A thin right-hand glove reads how far the fingers bend. Its back half carries the sensors; this is the palm half, which only holds the glove on.

- Datum: cuff edge, middle of the wrist, seen from the back: x toward the little finger, y toward the fingertips, mm.
- Digit centre lines, root to tip: index (-26,92) to (-30,199); middle (-1,96) to (1,208); ring (21,94) to (29,197); little (35,90) to (52,174); thumb (-22,64) to (-71,124).
- Inside width of the back half at the tips: 22, 23, 21, 17 and 20 mm; 84 mm across the knuckles.
- The back's edge laps 3 mm over this part all round and is sewn to it.
- A 0.8 mm liner, which lies between the hand and the sensors, is caught in the same side seams.
- Fingertips stay bare. The hand is a tenth larger in girth than the glove.
- Must not resist a fist.
- 20,000 a year.

Stretch is the main demand: the glove is smaller than the hand, and a closing fist must not work against it. A 1 mm stretch knit gives way in every direction.

The piece is stretched over a last and heat-set, cuff, palm and five digits together. No seam is left on the gripping side.

Its outside follows the inside of the back half, 1 mm in from that half's outer face, so the 3 mm lap closes over it without a bulge. Only at the fingertips, where the back's hem is wider over its last 5 mm, is there 0.5 mm of play on each side, which the seam draws in. The edge itself is plain and lies in one plane, which keeps the sewing line simple.

The palm half is shallower than the back, at three quarters of its height before the cloth's own thickness comes off. That takes out slack which would bunch up in the grip. A web joins thumb and index finger. All five digits run to the full length of the back and stay open, so the fingertips are bare. The cuff is open too.

The part in CadQuery (millimetres):

```python
"""Right sensor glove palm, drawn palm up: the origin is the datum, but x runs toward the thumb, and z out of the palm from the seam's plane.
The tables below keep the datum's x; side -1 mirrors them."""

import math
import cadquery as cq

KNIT = 1  # stretch knit
CUFF = [(0, -32, 35, 13), (12, -33, 36, 14), (25, -33, 35, 13.8)]  # along, thumb side, other side, height
HAND = [(20, -32, 34, 12.7), (42, -31, 32, 14), (63, -36, 39, 15), (85, -39, 44, 15), (106, -40, 46, 14), (121, -37, 45, 11.5), (134, -32, 43, 6.5)]
STALLS = [((-26, 92), (-30, 199), (12.5, 11.5), (10, 9.5)), ((-1, 96), (1, 208), (12, 11.8), (10.5, 10)), ((21, 94), (29, 197), (9.5, 11.2), (10, 9.5)),
          ((35, 90), (52, 174), (8.6, 9), (8.5, 8)), ((-22, 64), (-71, 124), (15, 10.5), (8.5, 9))]  # root, tip, half widths, heights
THUMB_WEB = ((-31, 84), (-42.5, 113), (8, 10), (7, 6.5))
FULLNESS = 2.6  # 2 would be an ellipse
PALM_DEEP = 0.75


def arch(along, left, right, high, skirt=0, fullness=2):
    """Section across y: half an oval over z = 0, with straight sides that reach skirt below it."""
    middle, half, steps = (left + right) / 2, (right - left) / 2, 12
    turns = [math.pi * k / steps for k in range(steps + 1)]
    reach = [(abs(math.cos(t)) ** fullness + abs(math.sin(t)) ** fullness) ** (-1 / fullness) for t in turns]
    points = [(middle + half * r * math.cos(t), high * r * math.sin(t)) for t, r in zip(turns, reach)]
    rise = high * math.pi / steps
    outline = cq.Workplane("XZ", origin=(0, along, 0)).spline(
        points, tangents=[(0, rise), (0, -rise)], parameters=list(range(steps + 1)), scale=False
    )
    if skirt:
        outline = outline.lineTo(left, -skirt).lineTo(right, -skirt)
    return outline.close().val()


def stall_place(stall, side):
    """Frame at a digit's root with y toward its tip, and its length; side -1 mirrors it."""
    root, tip = [(side * x, y) for x, y in stall[:2]]
    turn = math.degrees(math.atan2(root[0] - tip[0], tip[1] - root[1]))
    return cq.Location(cq.Vector(*root, 0), cq.Vector(0, 0, 1), turn), math.dist(root, tip)


def knit_last(side, less=0, past=0, skirt=0):
    """The room under the palm of a sensor glove, smaller all round by less; side -1 mirrors it. Cuff and fingers run past their open ends."""
    inset = less + KNIT

    def section(y, left, right, high):
        return arch(y, left + inset, right - inset, high * PALM_DEEP - inset, skirt, FULLNESS)

    def across(rows, start, end):
        shifts = [start, *[0] * (len(rows) - 2), end]
        return [section(y + shift, *sorted((side * left, side * right)), high) for (y, left, right, high), shift in zip(rows, shifts)]

    def along(stall, start, end):
        """start, end: distances from the stall's root, and from its tip."""
        place, length = stall_place(stall, side)
        wires = []
        for y in (start, length + end):
            w, h = [a + (b - a) * y / length for a, b in stall[2:]]
            wires.append(section(y, -w, w, h).moved(place))
        return wires

    last = (
        cq.Workplane(obj=cq.Solid.makeLoft(across(HAND, 0, -0.75 * inset)))
        .union(cq.Workplane(obj=cq.Solid.makeLoft(along(THUMB_WEB, inset, -inset), True)))
        .union(cq.Workplane(obj=cq.Solid.makeLoft(across(CUFF, -past, -0.75 * inset))))
    )
    for stall in STALLS:
        last = last.union(cq.Workplane(obj=cq.Solid.makeLoft(along(stall, inset, past), True)))
    return last


RIGHT = 1
side = -RIGHT
thickness = KNIT
lap = 0

result = knit_last(side, skirt=lap).cut(knit_last(side, thickness, past=1, skirt=lap + 1))
```
